The top of each drone motor is a turning bell, 198 mm across, whose six spokes are fan vanes. They draw air up through the motor, but the bell is open above. Design the piece that closes it, so that the air leaves sideways.

From the motor's axis:
- A 20 mm shaft pilot comes up through the middle.
- Six M8 screws on a 54 mm circle hold the propeller's yoke, whose round base is 80 mm across. Your piece lies between yoke and bell, in that clamped joint.
- The vanes have six M4 threads on a 180 mm circle, turned 30° from the M8 screws.

It turns at up to 2,460 rpm, outdoors in rain and dust. We build 192 motors a year.

A flat disc does this job, so I laser-cut it from 1 mm 6061-T6 sheet and anodise it. It needs no tool and no fold.

Metal matters in the middle, where the disc is part of the clamped joint under the yoke: plastic would creep there and let the six M8 screws lose tension. Their holes are 9 mm, and the centre hole is 20.5 mm, so the shaft's pilot still centres the yoke and not the disc.

Six 4.5 mm holes on the 180 mm circle let M4 screws hold the outer part down on the vanes. At 206 mm the disc covers the whole bell and stands 4 mm past its rim. Spin hardly loads it: the rim moves at 258 rad/s x 0.103 m = 27 m/s, which means about 2 MPa.

The model, in build123d:

```python
"""Bell cover."""

import math
from build123d import *

CLEAR = {3: 3.4, 4: 4.5, 5: 5.5, 6: 6.6, 8: 9}
SHAFT_PILOT = 20
VANES = 6
COVER_D, COVER_T, COVER_PCD = 206, 1, 180
ROTOR_PCD = 54
ROTOR_BOLTS = 6


def sin(a):
    return math.sin(math.radians(a))


def cos(a):
    return math.cos(math.radians(a))


def turn(x, y, a):
    return x * cos(a) - y * sin(a), x * sin(a) + y * cos(a)


def ring_of(r, count, start=0):
    return [turn(r, 0, start + 360 * k / count) for k in range(count)]


def disc(d):
    return Face(Wire.make_circle(d / 2))


def sized(spots, d):
    return [(x, y, d) for x, y in spots]


ROTOR_SCREWS = ring_of(ROTOR_PCD / 2, ROTOR_BOLTS)
COVER_SCREWS = ring_of(COVER_PCD / 2, VANES, 180 / VANES)
face = disc(COVER_D)
t = COVER_T
holes = [(0, 0, SHAFT_PILOT + 0.5)] + sized(ROTOR_SCREWS, CLEAR[8]) + sized(COVER_SCREWS, CLEAR[4])
windows = ()

with BuildPart() as piece:
    with BuildSketch():
        add(face)
        for window in windows:
            add(window, mode=Mode.SUBTRACT)
        for d in sorted({h[2] for h in holes}):
            with Locations(*[h[:2] for h in holes if h[2] == d]):
                Circle(d / 2, mode=Mode.SUBTRACT)
    extrude(amount=t)

result = piece.part
```
